- Lower half of a toy robot's swivelling drive turret: it traps the axle and shields the gears from lint and hair.
- Datum: where the turret's axis crosses the axle, which lies along x; the floor is at z = -14.
- Upper half: joint at z = 0, outside 44 mm. Its gear chamber's walls stand at x = 6.1 to 7.5 and y = 5.9 to 7.2, on both sides. Two posts, 5.5 mm across, at (0, ±13) end at z = 5 and take 2.6 x 8 mm screws from below, heads 4.9 mm.
- Axle: 2 mm at the chamber's walls; wheel hubs start at x = ±8. The gear on it is 10.6 mm across.
- Tyres: 28.5 mm across, 3 mm wide, at x = ±13, with 0.3 mm of end play.
- Well round the turret: 46 mm across. The turret tilts slightly in it.
- At stall the gears push the axle down with about 4 N and along y with about 16 N.
- Yearly need: 200,000.

The floor pushes the axle up into the other half, so this cover only has to hold about 4 N downward, share the 16 N along y and keep dirt out. It is moulded in nylon, which runs on the steel axle, with walls of about 1.3 to 1.6 mm.

- The parting face is at the axle, so its lower half-bearings of 2.2 mm draw freely. The chamber's walls meet those above and close the room round the gears.
- The underside is 3.2 mm above the floor. Two slots, 4.4 x 24 mm, let the tyres through with 0.7 mm at each side, more than the axle's end play.
- The side leans in by about 6° toward the bottom, so a tilting turret does not rub in the well.
- Two hollow pedestals, 8.8 mm across, slip 1.2 mm over the posts and centre the cover. The screws sit deep inside them on 1.6 mm webs, so no head comes near the floor.

CAD program (CadQuery, mm):

```python
"""Turret cover. Here z = 0 is the floor, on the turret's axis: the brief's datum, on the axle, lies at z = 14."""

import math
import cadquery as cq

WALL = 1.6
FINE_DRAFT = 0.6  # ribs, posts and bores
PLAY = 0.2  # running clearance in moulded parts
LEAD_IN = 0.3
CLEAR_D = 2.9
BOSS_D = 5.5
HEAD_ROOM_D = 5.8
SPIGOT = 1.2  # a boss enters its socket this far
PEDESTAL_D = 8.8
TURRET_D = 44
SHAFT_D = 2
RUN_D = SHAFT_D + PLAY
BEVEL_BACK = 6
TYRE_D = 28
TYRE_W = 3
TRACK = 26  # wide enough for the tyres to hold the heading; half of it stays under the tyre's radius, or the turret sticks at a wall
AXLE_Z = TYRE_D / 2
WHEEL_X = 8
WHEEL_SLOTS = [(side * TRACK / 2, 0) for side in (-1, 1)]
WHEEL_SLOT, WHEEL_SLOT_R = (TYRE_W + 1.4, TYRE_D - 4), 2
CHEEK_X0, CHEEK_X1, CHAMBER_Y = BEVEL_BACK + PLAY / 2, WHEEL_X - 0.3, 7.2  # the walls that bear the axle
TURRET_Z0 = 3.2
TURRET_SCREW_Y = 13
TURRET_POST_Z = 19


def lean(height, draft=FINE_DRAFT):
    return abs(height) * math.tan(math.radians(draft))


TURRET_SCREWS = [(0, -TURRET_SCREW_Y), (0, TURRET_SCREW_Y)]


def turned(*corners, at=(0, 0)):
    """A solid turned about an upright axis; the corners of its closed outline are (radius, height)."""
    return (
        cq.Workplane("XZ", origin=(*at, 0))
        .polyline(corners)
        .close()
        .revolve(360, (0, 0, 0), (0, 1, 0))
    )


def block(length, width, root, tip, corner):
    """Upright rectangular ribs or pockets, length x width at the height root and drafted narrower toward the height tip."""
    section = cq.Sketch().rect(length, width).vertices().fillet(corner)
    return (
        cq.Workplane("XY", origin=(0, 0, root))
        .placeSketch(section)
        .extrude(tip - root, taper=FINE_DRAFT)
    )


def screw_socket(underside, post_end, at):
    """Hollows a pedestal: the screw goes in from the underside, and a post is centred in its top."""
    seat, top = post_end - WALL, post_end + SPIGOT
    socket_r = (BOSS_D + PLAY) / 2
    return turned(
        (0, underside),
        (HEAD_ROOM_D / 2 + lean(seat - underside), underside),
        (HEAD_ROOM_D / 2, seat),
        (CLEAR_D / 2, seat),
        (CLEAR_D / 2, post_end),
        (socket_r, post_end),
        (socket_r, top - LEAD_IN),
        (socket_r + LEAD_IN, top),
        (0, top),
        at=at,
    )


def axle_chamber(floor):
    """Half of the closed room round the mitre gears, with the axle's two bearings in its walls."""
    grow = 2 * lean(AXLE_Z - floor)
    walls = block(2 * CHEEK_X1 + grow, 2 * CHAMBER_Y + grow, floor, AXLE_Z, corner=2)
    room = block(2 * CHEEK_X0, 2 * (CHAMBER_Y - 1.3), AXLE_Z, floor, corner=0.8)
    bearings = (
        cq.Workplane("YZ", origin=(0, 0, AXLE_Z))
        .circle(RUN_D / 2)
        .extrude(WHEEL_X + 1, both=True)
    )
    return walls.cut(room).cut(bearings)


def make_turret_cover():
    r, floor = TURRET_D / 2, TURRET_Z0 + WALL
    foot_r = r - lean(AXLE_Z - TURRET_Z0, 4)  # room to tilt in the well
    cover = turned(
        (0, TURRET_Z0),
        (foot_r - 2, TURRET_Z0),
        (foot_r, TURRET_Z0 + 2),
        (r, AXLE_Z - 1.5),
        (r, AXLE_Z),
        (r - 1.4, AXLE_Z),
        (foot_r - 1.4, floor + 1.2),
        (foot_r - 2.6, floor),
        (0, floor),
    )
    cover = cover.union(axle_chamber(floor))

    wheel_slots = (
        cq.Workplane("XY", origin=(0, 0, TURRET_Z0))
        .pushPoints(WHEEL_SLOTS)
        .rect(*WHEEL_SLOT)
        .extrude(WALL)
        .edges("|Z")
        .fillet(WHEEL_SLOT_R)
    )
    cover = cover.cut(wheel_slots)

    top = TURRET_POST_Z + SPIGOT
    for at in TURRET_SCREWS:
        pedestal = turned(
            (0, floor),
            (PEDESTAL_D / 2 + lean(top - floor), floor),
            (PEDESTAL_D / 2, top),
            (0, top),
            at=at,
        )
        cover = cover.union(pedestal).cut(screw_socket(TURRET_Z0, TURRET_POST_Z, at))
    return cover


result = make_turret_cover()
```
